Needed: the lid of a small gas-filled chamber in a sewer camera's head. Datum: the chamber's axis and its front face.

- Front face 66 x 84 mm with 6 mm corners; chamber mouth 55 x 75 mm with 20 mm corners.
- The face has a groove 1.15 mm deep with a 1.5 mm O-ring cord, on a line of about 59 x 79 mm with 22 mm corners.
- M3 threads at (±27.5, ±36.5) mm, for button heads 1.65 mm high.
- Arms stand against both sides, 66 mm apart.
- The camera swings past 9.5 mm in front of the face.
- 0.85 bar inside at the surface; sewage outside.
- Comes off for service of the board behind it.
- 150 a year.

The lid has to stay flat between four corner screws, or the O-ring loses its squeeze. The gas pushes on about 4270 mm² with 363 N, or 91 N a screw.

Taken as a strip of 73 mm between the screws, a 4 mm aluminium plate bends by 0.08 mm at 19 MPa. The cord is squeezed by 0.35 mm, so most of that stays. At 3 mm the plate would bend by 0.18 mm and use up half of it. With its screw heads the 4 mm lid stands 5.65 mm proud, clear of the camera.

It is milled from 6061-T6, so the sealing face is flat and smooth, and anodised. The outline follows the chamber's face, 84 mm high with 6 mm corners, but is 65 mm wide instead of 66. The arms stand 66 mm apart too, so a lid as wide as the face has no play between them: milled slightly over size, it jams there or holds an arm off its seat. At 65 mm it has 0.5 mm to each arm and still reaches 1.8 mm past the groove on each side. There is no groove or step in it, only four 3.4 mm holes, so either side can face in.

The part in FreeCAD (millimetres):

```python
"""Fork cover."""

import FreeCAD as App
import Part
from FreeCAD import Vector


def four(*points):
    return [(s * x, t * y) for x, y in points for t in (1, -1) for s in (1, -1)]


CLEARANCE = {2: 2.4, 2.5: 2.9, 3: 3.4, 4: 4.5, 5: 5.5, 6: 6.6}
FORK_COVER_W = 65  # leaves 0.5 to each arm; they stand 66 apart
FORK_H = 84
FORK_R = 6
FORK_COVER_T = 4
FORK_SCREWS = four((27.5, 36.5))


def rounded_plate(width, height, radius, thickness):
    plate = Part.makeBox(width, height, thickness, Vector(-width / 2, -height / 2, 0))
    corners = [
        e
        for e in plate.Edges
        if abs(e.Vertexes[0].Z - e.Vertexes[-1].Z) > thickness / 2
    ]
    return plate.makeFillet(radius, corners)


cover = rounded_plate(FORK_COVER_W, FORK_H, FORK_R, FORK_COVER_T)
holes = [
    Part.makeCylinder(CLEARANCE[3] / 2, FORK_COVER_T + 2, Vector(x, y, -1))
    for x, y in FORK_SCREWS
]
cover = cover.cut(holes)

result = cover
Part.show(result)
```
